Holds a faucet's valve cartridge down in its brass cup, and comes off whenever the seals are changed. Heights are from the cup's rim.

- Cup: M27 x 1 male thread, 22 mm bore.
- Cartridge flange on the rim: 25.8 mm across, top at 2. An O-ring recess, 16.2 mm across at its mouth, opens in that top and must be closed.
- A 12 mm stem turns through the middle.
- Below, another nut's top is at -7.
- Above, the knob's boss starts at 5.5; the knob's inside is 38.7 mm across.
- Water at 8.6 bar acts on the whole 22 mm bore; 71 °C.
- A caretaker must be able to undo it with an ordinary spanner.
- 100,000 a year.

The lift is 0.86 MPa x 380 mm² = 327 N, little for an M27 thread, so access and room decide the shape.

I saw it from 30 mm hexagon bar in CW617N brass and turn it from both ends; the bar brings the spanner flats with it. The corners measure 34.6 mm, inside the knob's 38.7 mm, and are chamfered at both ends.

The nut reaches from -6.5 to 4. That leaves 0.5 mm above the nut below and 1.5 mm under the knob's boss. Its ceiling is 2 mm thick. It presses on the flange and shuts the O-ring's recess. The 12.5 mm hole gives the stem 0.25 mm all round, too little for the O-ring to creep out.

The model, in CadQuery:

```python
"""Bonnet nut. Its zero is the ceiling's underside, on the cartridge's flange, 2 mm above the cup's rim."""

from math import cos, radians
import cadquery as cq

NECK_D = 27
GAP = 0.5
STEM_D = 12
BONNET_D, BONNET_AF, BONNET_L, BONNET_TOP, BONNET_CHAMFER = 35, 30, 8.5, 2, 2

hexagon = (
    cq.Workplane("XY")
    .polygon(6, BONNET_AF / cos(radians(30)))
    .extrude(BONNET_L, both=True)
)
neck = cq.Workplane("XY").circle(NECK_D / 2).extrude(-BONNET_L)

nut = (
    cq.Workplane("XY", origin=(0, 0, -BONNET_L))
    .circle(BONNET_D / 2)
    .extrude(BONNET_L + BONNET_TOP)
    .edges("%CIRCLE")
    .chamfer(BONNET_CHAMFER)
    .intersect(hexagon)
    .cut(neck)
    .faces(">Z")
    .workplane(origin=(0, 0, 0))
    .hole(STEM_D + GAP)
)

result = nut
```
